An ROV's buoyancy block needs a crossbar near the stern to hold it down. Two frame rails run fore and aft, 30 wide, with centre lines 310 apart and outer faces 340 apart. Their undersides are level and have 8 mm slots for M6 nuts. The block's underside lies in that same plane, between the rails.

The block is bound to the bar through 8 mm holes at 50 and 116 either side of the middle, in two rows 20 apart, centred on the bar. In the water it pulls up with 50 N at most. A step on the block comes down 15 ahead of the bar's centre line, and the hull's crown is 28 below the rails' undersides. Nothing may stick out past the rails, where it would catch a line. It is always wet, in salt water. Five a year.

A bar under both rails does the whole job: the block pulls up, and the rails hold the bar down. It is 20 square, so the bindings drop straight from the two rows of holes along its sides. That leaves 5 to the block's step and 8 to the hull.

With all 50 N at mid-span the moment is 50 × 310 / 4 = 3.9 N m. The section modulus is 20³/6 = 1333 mm³, so the stress is 2.9 MPa. Acetal carries that easily, doesn't corrode and comes as square bar, so the part is only sawn and drilled.

It is 340 long, flush with the rails' outer faces. Two 6.6 holes at 155 either side take M6 screws up into the rail slots.

The model, in OpenSCAD:

```openscad
// Rear bearer.

$fn = 96;

CLEAR_M6 = 6.6;  // clearance hole, ISO 273
PROFILE = 30;
FRAME_W = 340;
SIDE_X = (FRAME_W - PROFILE) / 2;
BEARER = 20;
REAR_BEARER_L = FRAME_W;
length = REAR_BEARER_L;
eps = 0.01;

module bearer() {
    difference() {
        translate([-length / 2, -BEARER / 2, -BEARER])
            cube([length, BEARER, BEARER]);
        for (x = [-SIDE_X, SIDE_X])
            translate([x, 0, -BEARER - eps])
                cylinder(d = CLEAR_M6, h = BEARER + 2 * eps);
    }
}

bearer();
```
